Front half of a toy robot's leg, for the left and right side. x and y from the hip's vertical axis, z from the desk, front toward −y.
- Rear half: meets it at y 0; 17.6 wide, z 4.8 to 47.1.
- Hip: a fixed 10 mm spigot from z 47.5 down to 41.9. Round its root a 14.4 mm thrust face at z 47.2, cut through inboard to let the servo lead up, rests on the leg's top. A driving bar, 15.6 fore and aft by 5 by 2, turns the leg at z 39.7 to 41.7.
- Stop: an arc slot above, radius 9.2 to 12.2, z 47.5 to 49.2, made for a 3 mm lug and ±28°. An entry 3.6 mm wide runs from it forward to y −15.7: the leg comes up 3.6 mm forward of its place, to pass the driving bar, and slides back.
- Ankle servo: 11.8 wide, z 11.6 to 33.8. Shaft forward at z 17.5 with a 7 mm hub; lugs bear at y −7.4, 2.1 mm holes at z 8.7 and 36.7.
- Foot: swings about the shaft in a trough of 14.3 mm radius; its upright starts at y −18.1.
- Servo lead: three 0.8 mm cores, leaving upward 6.6 mm inboard.
- Loads: 72 N·mm tilting at the hip; 0.18 N m against the stop.
- 100,000 a year.

One shape has to serve both sides, so I keep it symmetrical, with a lead slot on each side of the hip. That saves a second mould.

It is an open ABS shell with 1.6 mm walls, ending at y −17.8. The top wall and a 1.5 mm shelf below it form two bearing lands round the spigot, and two rails under the shelf take the driving bar.

The stop lug is 3 mm wide and stands 1.8 mm above the top. Stall puts 176 / 10.65 = 16.5 N on it. Acting about 1.1 mm above the root, that bends it to roughly 5 MPa.

The lower corners are rounded 4.3 mm, so they swing at 13.8 mm radius inside the 14.3 mm trough; square corners would reach 15.5 mm and jam. Two bosses carry the servo's lugs and a 7.6 mm hole passes its hub. Ribs beside the case end in tabs that locate the rear half, or form the floor of the lead's channel.

The model, in build123d:

```python
"""Leg."""

from build123d import *

RIB = 1.2
FINE_DRAFT = 0.5
BOSS_D = 4.6
PILOT_D = 1.65
ANKLE_Z = 17.5
SERVO_L = 22.2
SERVO_W = 11.8
LUG_FRONT = 8.6
LUG_PITCH = 28.0
SERVO_MID = (SERVO_L - SERVO_W) / 2
LUG_HOLES = (SERVO_MID - LUG_PITCH / 2, SERVO_MID + LUG_PITCH / 2)
HORN_HUB = 7.0
ANKLE_TOWER_Y = -16.0
SPIGOT_D = 10.0
SPIGOT_PLAY = 0.2
HUB_BORE = 7.6
STOP_W = 3.0
STOP_R0 = 9.5
STOP_R1 = 11.8
STOP_H = 1.8
DRIVE_W = 5.0
DRIVE_T = 2.0
DRIVE_TOP = 41.7
DRIVE_PLAY = 0.25
DRIVE_FLOAT = 0.4
LEAD_X, LEAD_Y, LEAD_SLOT_W, LEAD_SLOT_L = 6.6, -1.4, 1.0, 2.8
BASE_Z = 47.5
LEG_W, LEG_TOP, LEG_BOTTOM, LEG_R, LEG_WALL, LEG_EDGE = 17.6, 47.1, 4.8, 4.3, 1.6, 1.2
LEG_Y0 = -17.8
LOWER_LUG, UPPER_LUG = ((0, ANKLE_Z + h) for h in LUG_HOLES)
LUG_Y = ANKLE_TOWER_Y + LUG_FRONT
LAND_Z, LAND_T = DRIVE_TOP + DRIVE_FLOAT, 1.5  # the lower land of the hip's bearing
TAB_Z, SEAT_Z = 13.6, 30.0  # the ribs beside the ankle servo
CUT = Mode.SUBTRACT
WAYS = {"+X": (1, 0, 0), "-X": (-1, 0, 0), "+Y": (0, 1, 0), "-Y": (0, -1, 0), "+Z": (0, 0, 1), "-Z": (0, 0, -1)}


def on(way, level, sketch):
    """The sketch at that level, facing that way. Across X it reads (y, z), across Y (x, z), across Z (x, y)."""
    plane = {"X": Plane.YZ.offset(level), "Y": Plane.XZ.offset(-level), "Z": Plane.XY.offset(level)}[way[1]]
    faces = [plane * face for face in sketch.faces()]
    return [face if face.normal_at().dot(Vector(WAYS[way])) > 0 else -face for face in faces]


def extrude_drafted(faces, depth, angle, mode=Mode.ADD):
    """Extrudes the faces the way they look; the sides lean in by the angle."""
    solids = []
    for face in faces:
        way = face.normal_at()
        solid = Solid.extrude(face, way * depth)
        sides = [side for side in solid.faces() if abs(side.normal_at().dot(way)) < 0.01]
        solids.append(solid.draft(sides, Plane(face.center(), z_dir=way), angle))
    add(solids, mode=mode)


def discs(d, *spots):
    with BuildSketch() as sketch:
        with Locations(*spots or [(0, 0)]):
            Circle(d / 2)
    return sketch.sketch


def rects(w, h, *spots, r=0, turn=0):
    with BuildSketch() as sketch:
        with Locations(*spots or [(0, 0)]):
            RectangleRounded(w, h, r, rotation=turn) if r else Rectangle(w, h, rotation=turn)
    return sketch.sketch


def span(u0, u1, v0, v1, r=0):
    return rects(abs(u1 - u0), abs(v1 - v0), ((u0 + u1) / 2, (v0 + v1) / 2), r=r)


def polygon(*corners):
    with BuildSketch() as sketch:
        with BuildLine():
            Polyline(*corners, close=True)
        make_face()
    return sketch.sketch


def both(u, v):
    return (u, v), (-u, v)


def leg_outline(inset=0):
    with BuildSketch() as sketch:
        add(span(-LEG_W / 2 + inset, LEG_W / 2 - inset, LEG_BOTTOM + inset, LEG_TOP - inset))
        fillet(sketch.vertices().group_by(Axis.Y)[0], LEG_R - inset)
        fillet(sketch.vertices().group_by(Axis.Y)[-1], max(1.8 - inset, 0.5))
    return sketch.sketch


def lead_slots():
    """Slots beside the hip's bore for the ankle's lead, which takes the inner one. They open at the seam."""
    outer, inner, end = LEAD_X + LEAD_SLOT_W / 2, LEAD_X - LEAD_SLOT_W / 2, LEAD_Y - LEAD_SLOT_L / 2
    slot = [(inner, end), (outer - 0.05, end), (outer, 0), (outer - 0.05, 0.6), (inner, 0.6), (inner - 0.05, 0)]
    return polygon(*slot) + polygon(*[(-x, y) for x, y in reversed(slot)])


def leg_half(end):
    """A shell from the seam, which passes through the hip axis, to y = end. Its top closes round the hip's journal and horn."""
    side, way, depth = (1, "+Y", end) if end > 0 else (-1, "-Y", -end)
    reach, rail_y = depth - LEG_WALL, HORN_HUB / 2 - 0.3
    with BuildPart() as half:
        extrude_drafted(on(way, 0, leg_outline()), depth, FINE_DRAFT)
        fillet(half.faces().sort_by(Axis.Y)[-1 if side > 0 else 0].edges(), LEG_EDGE)
        # a shelf under the top wall is the bearing's second land
        hollow = leg_outline(LEG_WALL) - span(-LEG_W, LEG_W, LAND_Z, LAND_Z + LAND_T)
        extrude_drafted(on(way, 0, hollow), reach, FINE_DRAFT, mode=CUT)
        # two rails under it take the horn's bar between them
        rails = rects(RIB - 0.2, DRIVE_T + 1, *both((DRIVE_W + DRIVE_PLAY + RIB - 0.2) / 2 + 0.04, DRIVE_TOP - DRIVE_T / 2 + 0.5))
        extrude_drafted(on(way, side * rail_y, rails), reach + 0.2 - rail_y, -FINE_DRAFT)
        # the bore, and the slots of the ankle's lead
        extrude_drafted(on("-Z", BASE_Z, discs(SPIGOT_D + SPIGOT_PLAY)), BASE_Z - DRIVE_TOP, FINE_DRAFT, mode=CUT)
        extrude(on("-Z", BASE_Z, lead_slots()), BASE_Z - LAND_Z + 0.1, mode=CUT)
    return half.part


inside, axis, beside = LEG_Y0 + LEG_WALL, (0, ANKLE_Z), SERVO_W / 2 + 0.95
with BuildPart() as leg:
    add(leg_half(LEG_Y0))
    # bosses under the servo's lugs, hole for the horn's hub
    extrude_drafted(on("+Y", inside, discs(BOSS_D + 0.2, LOWER_LUG, UPPER_LUG)), LUG_Y - inside, FINE_DRAFT)
    extrude_drafted(on("-Y", LUG_Y, discs(PILOT_D, LOWER_LUG, UPPER_LUG)), LUG_Y - inside, FINE_DRAFT, mode=CUT)
    extrude(on("+Y", LEG_Y0, discs(HUB_BORE, axis)), LEG_WALL, mode=CUT)
    # ribs beside its case: the lower ones end in tabs for the cover, the upper ones are the floor of the lead's channel
    extrude_drafted(on("+Y", inside, rects(1.5, 2.6, *both(beside, TAB_Z))), -inside, FINE_DRAFT)
    extrude(on("+Y", 0, rects(0.8, 2.2, *both(beside - 0.2, TAB_Z))), 2.4)
    extrude_drafted(on("+Y", inside, rects(1.5, 2.6, *both(beside, SEAT_Z))), LEAD_Y - LEAD_SLOT_L / 2 - inside, FINE_DRAFT)
    # the hip's stop lug; behind it the top falls toward the bore, for draft
    lug = span(-STOP_W / 2, STOP_W / 2, LEG_TOP - 0.5, LEG_TOP + STOP_H)
    extrude(on("-Y", -STOP_R0, lug), STOP_R1 - STOP_R0)
    ramp = polygon((-STOP_R0, LEG_TOP - 0.1), (0, LEG_TOP - 0.3), (0, BASE_Z), (-STOP_R0, BASE_Z))
    extrude(on("+X", -STOP_W / 2, ramp), STOP_W, mode=CUT)

result = leg.part
```
